Please design the driven shaft of a lobe pump: 1,000 rpm, either way, up to 40 N m. The datum is the front of its front bearing.

Behind the datum:
- taper bearings 30 × 55 × 17 at 0 and 53 mm, a spacer between; the rear one comes off again while the spacer is ground
- M30 × 1.5 lock nut, 70 to 82 mm
- gear sleeve, 22 mm bore, 84 to 109.5 mm, with a 6 × 6 × 20 key and an M20 × 1 nut

In front:
- lip seals on 30 mm diameter, 6.5 to 13.5 and 18.5 to 23.5 mm
- the rotor, seated at 49.65 mm. From there its bore is 24 mm for 5 mm, then splined (module 1, 25°, 21 teeth less one) to 28.7 mm, where an M10 screw's head clamps it.

Pressure pushes the rotor sideways with 3,400 N at 61.5 mm; it has 0.28 mm before it rubs. Flush water wets the front, oil the rear. We need 300 yearly.

Stiffness decides this overhung shaft. At 30 mm diameter the rotor's middle moves 3,400 × 70² × 123 / (3 × 197,000 × 39,800) = 0.09 mm. At 25 mm it would move 0.18 mm, and its front end more, before the bearings give at all. Bending at the front bearing is 3,400 × 70 = 238 N m, or 90 MPa. 17-4PH stainless carries that and stands the flush water.

The shaft is turned, then ground on its seats, pilot and shoulder. A 37 mm collar stops the front bearing, whose seat is 30.015 mm for a tight fit. The rear seat is 30.00 mm, so that bearing can be drawn off.

The hobbed spline runs out into an 18 mm neck, just under its 18.5 mm roots. One tooth is left out to match the rotor. A 23.97 mm pilot centres the rotor against the 30 mm shoulder. The nose stops 0.85 mm short of the screw's head, so the screw clamps the rotor and not the shaft.

The model, in FreeCAD:

```python
"""Lay shaft. z runs backward, from the rotor to the gear; the datum, the front of the front bearing, is at z = 22."""

import math
import FreeCAD as App
import Part
from FreeCAD import Vector

LEAD_IN = 0.5
CHAMFER = 1
TAPS = {10: (1.5, 8.5)}  # pitch, tap drill
CASE_L = 63
CHAMBER_L = 48
FLOOR = CASE_L - CHAMBER_L
SHIM_T = 0.5  # moves the chamber against both rotors at once
FACE_GAP = 0.15
ROTOR_AT = FLOOR + FACE_GAP
SPLINE = dict(module=1, teeth=21, pressure_angle=25)  # involute, side fit
SPLINE_D = SPLINE["module"] * (SPLINE["teeth"] + 2)
SPLINE_PLAY = 0.04
MASTER_W, MASTER_AT = 3, 9.1  # one tooth is missing, so that a rotor goes on only in time
PILOT_D = 24
ABUTMENT = 12
BEARING_D = 30
BEARING_T = 17
FRONT_AT = 22
SPACER_L = 36
REAR_AT = FRONT_AT + BEARING_T + SPACER_L
HUB_AT = 106
HUB_L = 26
SLEEVE_BORE = 22
SLEEVE_KEY = (6, 6, 20, 3.5)
NOSE_AT, NECK_AT, LAND_AT, COLLAR_AT, SHOULDER_AT = -55.5, -43, -32, 18, -SHIM_T - ROTOR_AT - ABUTMENT
NECK_D, NECK_R, COLLAR_D, RELIEF_W, NOSE_TAP, NOSE_CENTRE, CENTRE_D = 18, 2, 37, 3, 21, 11.5, 5
TIGHT, PRESS, EASY, LOCATE = 0.015, 0.02, 0.02, 0.03  # fits of bearing cones and dowels, of pins and keys, of hubs, of what slides onto dowels and pilots
INPUT_D = 22
GEAR_KEY_AT = HUB_AT + 11.5
BEARING_THREAD = (30, 1.5, REAR_AT + BEARING_T - 1, HUB_AT)  # diameter, pitch, from, to
LAY_THREAD = (20, 1, HUB_AT + HUB_L - 1, 143)
LAY_SHAFT = (LAY_THREAD, LAY_THREAD[3], [(SLEEVE_KEY, SLEEVE_BORE, GEAR_KEY_AT)])


def polar(r, degrees):
    a = math.radians(degrees)
    return Vector(r * math.cos(a), r * math.sin(a), 0)


def turned(*points):
    """A half section of (diameter, z) points, revolved about z."""
    section = [Vector(d / 2, 0, z) for d, z in points]
    face = Part.Face(Part.makePolygon(section + section[:1]))
    return face.revolve(Vector(0, 0, 0), Vector(0, 0, 1), 360)


def ring(bore, outside, z0, z1):
    return turned((bore, z0), (outside, z0), (outside, z1), (bore, z1))


def drill_depth(d, depth):
    return depth + 3 * TAPS[d][0]


def tapped(d, depth):
    """A blind tapped hole below z = 0, with its tap drill."""
    core, deep = TAPS[d][1], drill_depth(d, depth)
    return turned((0, 0), (d, 0), (d, -depth), (core, -depth), (core, -deep), (0, -deep - 0.3 * core))


def relief_d(d, pitch):
    return d - 1.4 * pitch


def flank(module, teeth, pressure_angle, thinner, steps=6):
    """(radius, degrees from the tooth's middle) up an involute flank, from root to tip."""
    pitch, alpha = module * teeth / 2, math.radians(pressure_angle)
    base, root = pitch * math.cos(alpha), pitch - 1.25 * module
    radii = [root + 2.25 * module * k / steps for k in range(steps + 1)]
    half = (math.pi * module / 2 - thinner) / 2 / pitch + math.tan(alpha) - alpha
    side = []
    for r in radii:
        a = math.acos(min(base / r, 1))
        side.append((r, math.degrees(half - math.tan(a) + a)))
    return side


def toothed(form, thinner):
    """The outline of a gear or spline, with a tooth on +x."""
    side, step = flank(**form, thinner=thinner), 360 / form["teeth"]
    (root, root_a), (top, _) = side[0], side[-1]
    edges = []
    for k in range(form["teeth"]):
        rise = [polar(r, k * step - a) for r, a in side]
        fall = [polar(r, k * step + a) for r, a in side[::-1]]
        for points in (rise, fall):
            curve = Part.BSplineCurve()
            curve.interpolate(points)
            edges.append(curve.toShape())
            if points is rise:
                edges.append(Part.Arc(rise[-1], polar(top, k * step), fall[0]).toShape())
        edges.append(Part.Arc(fall[-1], polar(root, (k + 0.5) * step), polar(root, (k + 1) * step - root_a)).toShape())
    return Part.Face(Part.Wire(edges))


def splined(thinner, length):
    """The spline, without its tooth on +x."""
    teeth = toothed(SPLINE, thinner).extrude(Vector(0, 0, length))
    return teeth.cut(Part.makeBox(SPLINE_D, MASTER_W, length, Vector(MASTER_AT, -MASTER_W / 2, 0)))


def keyway(key, d, at):
    width, height, length, depth = key
    x, r = d / 2 - depth, (width - PRESS) / 2
    low, high = at - length / 2 + r, at + length / 2 - r
    a, b, c, e = Vector(x, -r, low), Vector(x, r, low), Vector(x, r, high), Vector(x, -r, high)
    outline = Part.Wire([
        Part.Arc(a, Vector(x, 0, low - r), b).toShape(),
        Part.LineSegment(b, c).toShape(),
        Part.Arc(c, Vector(x, 0, high + r), e).toShape(),
        Part.LineSegment(e, a).toShape(),
    ])
    return Part.Face(outline).extrude(Vector(height, 0, 0))


def shaft_steps(thread, end, keys):
    """(diameter, from, to, chamfer) from the rotor end to the gear end."""
    seats = FRONT_AT + BEARING_T, BEARING_THREAD[2] - 1, thread[2] - 1
    return [
        (SPLINE_D, NOSE_AT, LAND_AT - NECK_R, LEAD_IN),
        (PILOT_D - LOCATE, LAND_AT - NECK_R, SHOULDER_AT, 0),
        (BEARING_D, SHOULDER_AT, COLLAR_AT, LEAD_IN),  # the lip seals' track
        (COLLAR_D, COLLAR_AT, FRONT_AT, LEAD_IN),
        (BEARING_D + TIGHT, FRONT_AT, seats[0], 0),
        (BEARING_D, seats[0], seats[1], 0),
        (BEARING_THREAD[0], seats[1], HUB_AT, CHAMFER),
        (keys[0][1] - EASY, HUB_AT, seats[2], 0),
        (thread[0], seats[2], thread[3], CHAMFER),
    ] + [(INPUT_D, thread[3], end, CHAMFER)] * (end > thread[3])


def shaft_profile(thread, end, keys):
    """(diameter, station) along a shaft; each step is chamfered at the end that faces away from the collar."""
    points = []
    for d, start, stop, edge in shaft_steps(thread, end, keys):
        points += [(d - 2 * edge, start), (d, start + edge), (d, stop)] if stop <= FRONT_AT else [(d, start), (d, stop - edge), (d - 2 * edge, stop)]
    return list(dict.fromkeys(points))


def shaft(thread, end, keys):
    gaps = ring(0, SPLINE_D + 1, NOSE_AT, NECK_AT + NECK_R)
    gaps = gaps.cut(splined(SPLINE_PLAY, LAND_AT - NOSE_AT).translated(Vector(0, 0, NOSE_AT)))

    part = turned((0, NOSE_AT + NOSE_CENTRE / 2 * math.sqrt(3)), (NOSE_CENTRE, NOSE_AT), *shaft_profile(thread, end, keys), (CENTRE_D, end), (0, end - CENTRE_D / 2 * math.sqrt(3)))

    neck = ring(NECK_D, 3 * NECK_D, NECK_AT, LAND_AT)  # run-out for the hob
    bore_edges = [e for e in neck.Edges if isinstance(e.Curve, Part.Circle) and abs(e.Curve.Radius - NECK_D / 2) < 1e-6]
    part = part.cut(neck.makeFillet(NECK_R, bore_edges))
    part = part.cut(gaps)

    for d, pitch, start, _ in (BEARING_THREAD, thread):
        part = part.cut(ring(relief_d(d, pitch), COLLAR_D, start - RELIEF_W, start))
    for key, d, at in keys:
        part = part.cut(keyway(key, d, at))

    nose = App.Placement(Vector(0, 0, NOSE_AT), App.Rotation(Vector(1, 0, 0), 180))
    part = part.cut(tapped(10, NOSE_TAP).transformed(nose.toMatrix()))
    return part.removeSplitter()


result = shaft(*LAY_SHAFT)
Part.show(result)
```
